Please design the gear that turns the drive axle of a small robot vacuum. A vertical pinion drives it at 1:1 and at right angles. The pinion is PA6, with 16 straight teeth of module 1 at its pitch radius of 8 mm, and its teeth run from 6 to 9 mm from the point where the two axes cross.

Take that point as datum, along the axle. The steel axle has a shoulder of 4 mm diameter ending at 4.5 mm, then a plain 3 mm seat up to 12.5 mm. The face of the axle's bearing is at 13 mm, and the gear must never bind on it. The surrounding housing leaves a radius of 10 mm free.

Running torque is 0.02 N m at 129 rpm. A blocked wheel raises it to 0.1 N m. The gears are greased but not sealed against dust. Quantity: 100,000 a year.

Equal speed at right angles means 16 teeth on a 45° cone, like the pinion. Acetal runs well against the pinion's PA6, and a mould gives the tapering teeth directly.

The blank is 17.4 mm across, inside the 10 mm radius. That trims the tooth tips beyond 7.3 mm from the datum, so I count only the full teeth from 6 to 7.3 mm. At 0.1 N m they carry 100 / 6.65 = 15 N, about 30 MPa at the root, roughly half of acetal's strength. A 0.9 mm disc behind the teeth ties them together.

The nose butts on the axle's shoulder at 4.5 mm, so pressing it home sets the mesh without a gauge. The 6 mm hub ends at 12.8 mm, leaving 0.2 mm to the bearing. The bore is 2.96 mm, a press of 0.04 mm on the plain seat. At a friction of 0.15 that alone holds about 0.3 N m when new, but only some 0.12 N m once the acetal has relaxed to 40%, and a bore 0.02 mm larger halves that to 0.06 N m: a blocked wheel's 0.1 N m could then slip the gear on its axle. So I ask the axle's designer for a straight knurl of 0.5 mm pitch on the seat, from 5 to 9 mm and 3.1 mm across its ridges. All but its first millimetre lies under the teeth, where the gear is thickest, and the plain seat beyond it still centres the hub. Its 18 ridges bite 0.07 mm into the bore, or 0.06 mm into the larger one. There a blocked wheel puts 100 / 1.5 = 67 N on 18 × 4 × 0.06 = 4.3 mm² of their flanks, about 15 MPa, a quarter of acetal's strength. The axle's seat is still plain, and must get this knurl before the gear is made. The gate sits on the nose, outside the shoulder, so the face toward the bearing stays clean.

The part in build123d (millimetres):

```python
"""Bevel wheel."""

import math
from build123d import *

FINE_DRAFT = 0.6  # hub and nose; the bore is straight
LEAD_IN = 0.3
TIGHT = 0.04  # press fits, on the diameter
TURRET_FLATS = 33
HUB_D = 6
SEAT_D = 3  # the axle still needs a knurl, 3.1 across, to bite into the bore
THRUST_GAP = 0.2
MODULE = 0.5
BACKLASH = 0.12
BEVEL_MODULE, BEVEL_TEETH = 1, 16  # a mitre pair
BEVEL_NOSE, BEVEL_TOE, BEVEL_HEEL, BEVEL_BACK = 4.5, 6, 9, 9.9  # from the apex


def tan(degrees):
    return math.tan(math.radians(degrees))


def polar(r, degrees, x=0, y=0):
    return x + r * math.cos(math.radians(degrees)), y + r * math.sin(math.radians(degrees))


BEARING_Y = TURRET_FLATS / 2 - 3.5  # inner end of the axle's bearings
BEVEL_R = BEVEL_MODULE * BEVEL_TEETH / 2
ON_END = (Align.CENTER, Align.CENTER, Align.MIN)
CUT = Mode.SUBTRACT


def peg(d, z0, z1, draft=FINE_DRAFT, mode=Mode.ADD):
    """A round boss or hole."""
    with Locations(Location((0, 0, z0), (0 if z1 > z0 else 180, 0, 0))):
        if draft:
            Cone(d / 2, d / 2 - abs(z1 - z0) * tan(draft), abs(z1 - z0), align=ON_END, mode=mode)
        else:
            Cylinder(d / 2, abs(z1 - z0), align=ON_END, mode=mode)


def bore(d, z0, z1, draft=0):
    """A hole with a lead-in at z0."""
    peg(d, z0, z1, draft, CUT)
    peg(d + 2 * LEAD_IN, z0, z0 + math.copysign(2 * LEAD_IN, z1 - z0), 45, CUT)


def gear_outline(teeth, shift=0, module=MODULE, cone=0, first=0):
    """Involute teeth, the first at that angle. With a pitch cone: a bevel gear's section through its pitch circle."""
    pressure, cone = math.radians(20), math.radians(cone)
    pitch = module * teeth / 2 / math.cos(cone)
    base, root, tip = pitch * math.cos(pressure), pitch - (1.25 - shift) * module, pitch + (1 + shift) * module
    half = module * (math.pi / 2 + 2 * shift * math.tan(pressure) - BACKLASH) / 2 / pitch + math.tan(pressure) - pressure

    def point(tooth, side, r):
        roll = math.acos(min(1, base / r))
        angle = math.degrees(half - math.tan(roll) + roll) / math.cos(cone)
        if cone:
            r = module * teeth / 2 / math.tan(cone) * math.tan(cone + math.atan((r - pitch) * math.tan(cone) / pitch))
        return polar(r, first + 360 * tooth / teeth + side * angle)

    start = base if base > root + 0.1 else root
    edges = []
    for k in range(teeth):
        for side in (-1, 1):
            edges.append(Edge.make_three_point_arc(*[point(k, side, r) for r in (start, (start + tip) / 2, tip)]))
            if start > root:
                edges.append(Edge.make_line(point(k, side, root), point(k, side, start)))
        edges += [Edge.make_line(point(k, -1, tip), point(k, 1, tip)), Edge.make_line(point(k, 1, root), point(k + 1, -1, root))]
    face = Face(Wire(edges))
    return face if face.normal_at().Z > 0 else -face


def mitre_gear(bore_d, hub_end):
    """A straight bevel gear of 45 degrees, its apex at the origin. Its nose butts on the axle's shoulder."""
    section, outside = gear_outline(BEVEL_TEETH, 0, BEVEL_MODULE, 45), 2 * BEVEL_R + 1.4 * BEVEL_MODULE
    loft([section.scale(z / BEVEL_R, about=(0, 0, 0)).moved(Pos(0, 0, z)) for z in (BEVEL_TOE, BEVEL_HEEL + 0.1)], ruled=True)
    peg(outside, 0, BEVEL_BACK, 0, Mode.INTERSECT)
    peg(outside, BEVEL_HEEL, BEVEL_BACK, 0)
    peg(HUB_D, BEVEL_BACK, hub_end)
    peg(HUB_D, BEVEL_TOE, BEVEL_NOSE)
    bore(bore_d - TIGHT, BEVEL_NOSE, hub_end)
    peg(bore_d - TIGHT + 2 * LEAD_IN, hub_end, hub_end - 2 * LEAD_IN, 45, CUT)


with BuildPart() as wheel:
    mitre_gear(SEAT_D, BEARING_Y - THRUST_GAP)

result = wheel.part
```
